We need a base for a robot arm that stands on a concrete floor, 300 a year. Take the arm's vertical axis as datum.

- Floor: four M16 anchors at X ±365, Y ±365 mm.
- Arm: a 340 mm square foot held by four M16 screws at X ±140, Y ±140, which reach 17 mm below your top face.
- Location: two 10 mm pins, one round and one diamond, at (0, −152) and (40, 152). They are pressed in 14 mm deep.
- Levelling: four M16 screws worked from above, clear of the foot.

In an emergency stop the arm can tip its foot with about 3.1 kN m in any direction. The hall is dusty, with some splash. Stay inside a 900 mm square.

The foot screws set the thickness. They reach 17 mm down, so a 20 mm plate gives them full thread without nuts underneath. Tipping pulls 3,100/0.28 = 11 kN on a pair of screws, which is little for M16.

Mild steel S235 is enough. The outline, 800 mm square with 15 mm corner chamfers, leaves 35 mm from each anchor's centre to the edge. It is laser-cut. The threads and dowel holes then follow in a jig, because the pins place the arm.

The anchors get 18 mm clearance holes. The pin holes are reamed right through at 9.98 mm for a press fit. Levelling threads lie at X ±325, Y ±335, near the anchors and well outside the foot. Four more M16 threads lie at X ±250, Y ±205. The plate weighs about 100 kg and is painted black.

CAD program (build123d, mm):

```python
"""Floor plate."""

from typing import NamedTuple
from build123d import *

Z = (0, 0, 1)
UP = (Align.CENTER, Align.CENTER, Align.MIN)
PITCH = {3: 0.5, 4: 0.7, 5: 0.8, 6: 1, 8: 1.25, 10: 1, 14: 1, 16: 2, 32: 1.5}  # M10, M14 and M32 are fine threads
CLEAR = {3: 3.4, 4: 4.5, 5: 5.5, 6: 6.6, 8: 9, 16: 18}
PRESS = 0.02


class Holes(NamedTuple):
    """A pattern of like holes. They start at the points and run against out; sunk: diameter and height of the room for a head."""
    at: list
    out: tuple
    d: float
    depth: float
    kind: str = "plain"  # plain, tapped or reamed
    through: bool = True
    sunk: tuple = ()


def tapped(at, out, m, depth, through=False, sunk=()):
    return Holes(at, out, m, depth, "tapped", through, sunk)


def clear(at, out, m, depth, sunk=()):
    return Holes(at, out, CLEAR[m], depth, sunk=sunk)


def reamed(at, out, d, depth, through=False):
    return Holes(at, out, d, depth, "reamed", through)


def grid(us, vs):
    return [(u, v) for u in us for v in vs]


def on_z(z, places):
    return [(u, v, z) for u, v in places]


PLATE_T = 20
PLATE_W, PLATE_CORNER = 800, 15
FOOT_SPOTS = grid((-140, 140), (-140, 140))
FOOT_PINS = [(0, -152), (40, 152)]
FOOT_PIN_D = 10
PLATE_HOLES = [clear(on_z(PLATE_T, grid((-365, 365), (-365, 365))), Z, 16, PLATE_T),  # floor anchors
               tapped(on_z(PLATE_T, FOOT_SPOTS + grid((-250, 250), (-205, 205))), Z, 16, PLATE_T, True),
               reamed(on_z(PLATE_T, FOOT_PINS), Z, FOOT_PIN_D - PRESS, PLATE_T, True)]
JACK_HOLES = tapped(on_z(PLATE_T, grid((-325, 325), (-335, 335))), Z, 16, PLATE_T, True)  # levelling screws


def drill(*patterns):
    """Cuts the holes in the part that is being built; a blind thread or reamed seat has its drilled hole under it."""
    for holes in patterns:
        with Locations(*[Plane(p, z_dir=holes.out) for p in holes.at]):
            Hole(holes.d / 2, holes.depth + 0.01 * holes.through)
            if holes.kind == "tapped" and not holes.through:
                Hole((holes.d - PITCH[holes.d]) / 2, holes.depth + 2 * PITCH[holes.d])
            if holes.kind == "reamed" and not holes.through:
                Hole(round(holes.d - 0.2, 1) / 2, holes.depth + 1)
            if holes.sunk:
                Cylinder(holes.sunk[0] / 2, holes.sunk[1], align=UP, mode=Mode.SUBTRACT)


with BuildPart() as plate:
    Box(PLATE_W, PLATE_W, PLATE_T, align=UP)
    chamfer(plate.edges().filter_by(Axis.Z), PLATE_CORNER)
    drill(*PLATE_HOLES, JACK_HOLES)

result = plate.part
```
